Overload protection in a motor breaker relies on a strip that bends as a heater warms it, and so moves two trip slides. Heights count from the middle of its fixing point, sideways distances from its centre line toward the steel switch frame.

- The strip is fixed to the heater's foot, a flat tab that reaches from 2 mm below the datum to 2 mm above.
- The heater wraps it from height 2 to 23.2 mm, over an insulating sleeve 0.3 mm thick. Tab and heater share one inner plane. There is 9 mm across for strip and sleeve.
- The slides lie at heights 40 to 41 mm. The gap between them runs from -0.3 to 2.3 mm. The tip may reach height 42.4 mm.
- Movement must match a compensating strip's 0.021 mm a kelvin within about 10 %.
- From 20 °C down to -20 °C the slides allow 0.9 mm.
- The strip is live. The frame's edge, at 7.9 mm, must stay 6 mm away.
- The housing's floor is 5.5 mm below the datum.
- 900,000 a year.

Movement per kelvin decides the thickness. With TB20110 clad strip, 40 mm free and 1.5 mm thick, the tip moves 20.8e-6 x 40² / 1.5 = 0.022 mm a kelvin, close enough to the compensating strip's 0.021 mm. At -20 °C that is 40 x 0.0222 = 0.89 mm, just inside the slides' room. A 1 mm strip would move 1.3 mm and jam against their stop.

The strip is blanked flat. It is 8 mm wide where the heater wraps it, to take up heat over a large area. Above the heater it narrows, and the edge toward the frame slopes back to 1.8 mm from the centre line. That keeps 6.1 mm to the steel, where the full width would leave 3.9 mm. The tip is 1.8 mm wide and passes between the slides.

At the foot, a spot of 3 mm diameter is half-sheared 0.3 mm proud. It equals the sleeve's thickness, so the strip can be welded to the tab and still stand parallel to the heater.

The model, in OpenSCAD:

```openscad
// Bimetal. It carries no current, and is welded by a raised spot at its foot; its tip moves 0.022 mm a kelvin.
// Z counts from the breaker's back, 34 mm below the middle of the spot, which is the brief's datum; Y runs toward the switch frame.

$fn = 96;

BIMETAL_T = 1.5;
BIMETAL_W = 8;
BIMETAL_TIP = 1.8;
SPOT_D = 3;
SPOT_Z = 34;
SLEEVE_T = 0.3;
HEATER_Z = 36;
RUNG = 6.4;
RUNG_GAP = 1;
HEATER_TOP = HEATER_Z + 3 * RUNG + 2 * RUNG_GAP;
eps = 0.01;

// A polygon with round corners, inner and outer.
module outline(points, r) {
    offset(r = -r) offset(r = 2 * r) offset(delta = -r)
        polygon(points);
}

// A profile of (y, z) points, extruded from x0 to x1.
module along_x(points, x0, x1, r) {
    translate([x0, 0, 0])
        rotate([90, 0, 90])
            linear_extrude(height = x1 - x0)
                outline(points, r);
}

// A round boss or hole along X.
module roller(d, x0, x1, y, z) {
    translate([x0, y, z])
        rotate([0, 90, 0])
            cylinder(d = d, h = x1 - x0);
}

half = BIMETAL_W / 2;
shoulder = HEATER_TOP + 0.5;

difference() {
    union() {
        along_x([
            [-half, 29.5], [half, 29.5], [half, shoulder],
            [BIMETAL_TIP, 63], [BIMETAL_TIP, 76], [0, 76],
            [0, 73.5], [-2, 70], [-2, shoulder], [-half, shoulder]
        ], -BIMETAL_T / 2, BIMETAL_T / 2, r = 0.75);
        roller(SPOT_D, -BIMETAL_T / 2 - SLEEVE_T, 0, 0, SPOT_Z);
    }
    roller(SPOT_D, BIMETAL_T / 2 - SLEEVE_T, BIMETAL_T / 2 + eps, 0, SPOT_Z);
}
```
